- Job: covers the 400 V compartment of a connector box on a robot's base. Only an electrician with a tool may open it.
- Datum: centre of the box's rim, which is 124 mm wide and 268 mm high.
- Compartment: 112 x 162 mm, centred 37 mm below the datum.
- A separate lid for a battery compartment begins 57 mm above the datum and must open on its own. Between the compartments the rim has a slot 6 mm wide, at its middle, for a lead.
- Four M4 threads in the rim, 11 mm deep: 40 mm to each side, at 50 mm above and 126 mm below the datum.
- Dust and spatter outside, IP54; knocks from tools.
- Yearly need: 60.

A live compartment needs a stiff lid that comes off only with a key, so this is a flat 3 mm S235 plate on four M4 button-head screws. It is laser-cut, tumbled and painted; no bends are needed because the box has its own depth.

Paint and sealant part the lid from the box, and a loose 400 V core could make it live. So a ring 10 mm across is masked from paint on the outside, round one of the lower holes, and a toothed M4 washer, 8 mm across, under that screw's head bonds the lid through the screw to the box. This screw goes in without sealant or threadlocker, and a smear of grease keeps rust off the bare ring. The box's designer is asked to keep paint out of that thread and to earth the box itself, for the lid is only earthed if the box is. The path from lid to earth is to be measured before the box goes live.

It follows the rim's full 124 mm width and runs from the lower edge to 56.5 mm above the datum, 190.5 mm in all. That leaves a 0.5 mm gap to the battery lid, over the wall between the compartments, so either lid lifts without the other. Sealant must close the gap where it crosses the lead's slot.

The side walls are only 6 mm thick, too thin for M4 threads. All four screws therefore sit above and below the compartment, 176 mm apart. The long sides rely on the plate's stiffness and a bead of sealant, and that seal is to be tested. The 4.5 mm holes allow for small errors in the threads' places.

The model, in CadQuery:

```python
"""Box lid."""

import cadquery as cq


def corners(a, b, about=(0, 0)):
    """Four places, a and b to each side."""
    return [(about[0] + i * a, about[1] + j * b) for i, j in ((1, 1), (-1, 1), (-1, -1), (1, -1))]


CLEAR = {3: 3.4, 4: 4.5, 5: 5.5, 6: 6.6, 8: 9, 10: 11, 12: 13.5, 16: 17.5, 20: 22}
SHEET = 3.04
JBOX_W = 124
JBOX_H = 268
LID_SEAM = 56.5
BOX_LID_SCREWS = corners(40, 88, (0, -38))
low = -JBOX_H / 2
high = LID_SEAM
screws = BOX_LID_SCREWS  # round one of the lower two, the outside is masked from paint, 10 across: a toothed washer there earths the lid

plate = (
    cq.Workplane("XY")
    .center(0, (low + high) / 2)
    .rect(JBOX_W, high - low)
    .extrude(SHEET)
    .edges("|Z")
    .fillet(5)
)
holes = cq.Workplane("XY").pushPoints(screws).circle(CLEAR[4] / 2).extrude(SHEET)

result = plate.cut(holes)
```
